Four bevel gears in a robot's wrist are set to their right distance by moving the steel housings that hold their shafts. Each housing is a flanged sleeve. Between its flange and the machined seat there is a gap of nominally 0.5 mm, to be filled to the nearest 0.05 mm once the fitter has gauged the parts.

Datum is the sleeve's axis. The flange is 142 mm across and held by six M6 screws, equally spaced on a 126 mm circle. Three of the sleeves have a pilot of 110 mm below the flange, the fourth one of 100 mm. The filler must carry the screws' clamping force and keep the sleeve square. At two of the places there is oil on both sides; at the other two it is on one side only, and must not get past. Four per robot, 800 a year, plus the other thicknesses that the fitters keep in stock.

To keep the sleeve square, the shim must support the flange all round and under every screw. So it is a full ring, 142 mm outside like the flange, with six 6.6 mm holes on the 126 mm circle.

The bore is 111 mm. That passes over the 110 mm pilot with 0.5 mm to spare all round, and over the 100 mm one as well. The shim does not locate anything, so the looser fit there does no harm, and one outline serves all four places. The fitter then has a single set of shims to choose from.

Thickness is the only size that matters, and ordinary rolled sheet does not hold it: at 0.5 mm it may be off by 0.03 mm or more, while half a step is 0.025 mm. So the shims are cut from precision-rolled strip, ordered to within 0.02 mm, and the fitter checks each with a micrometer before it goes in. The ring is laser-cut from DC01, drawn here at 0.5 mm; the others of the set are cut with the same outline from their own gauges, in steps of 0.05 mm. After cutting, the ring is deburred on both faces, as a burr would add to its thickness and tilt the sleeve. It is oiled against rust in the box.

Bare steel between machined faces does not keep oil back. Once the thickness is chosen, the fitter wipes the shim clean and puts it in with a thin film of liquid gasket on both faces. The screws press the film out until metal meets metal, so the thickness still holds.

CAD program (CadQuery, mm):

```python
"""Flange shim."""

import cadquery as cq

CLEARANCE = {3: 3.4, 5: 5.5, 6: 6.6, 8: 9, 10: 11, 12: 13.5, 16: 17.5}

SHIM = 0.5  # as drawn; each is picked to suit from a set in steps of 0.05
CARTRIDGE_PILOT = 110
CARTRIDGE_FLANGE = 142
CARTRIDGE_BOLTS = (6, 6, 126, 30)

count, size, circle, start = CARTRIDGE_BOLTS

shim = (
    cq.Workplane("XY")
    .circle(CARTRIDGE_FLANGE / 2)
    .circle((CARTRIDGE_PILOT + 1) / 2)
    .polarArray(circle / 2, start, 360, count)
    .circle(CLEARANCE[size] / 2)
    .extrude(SHIM)
)

result = shim
```
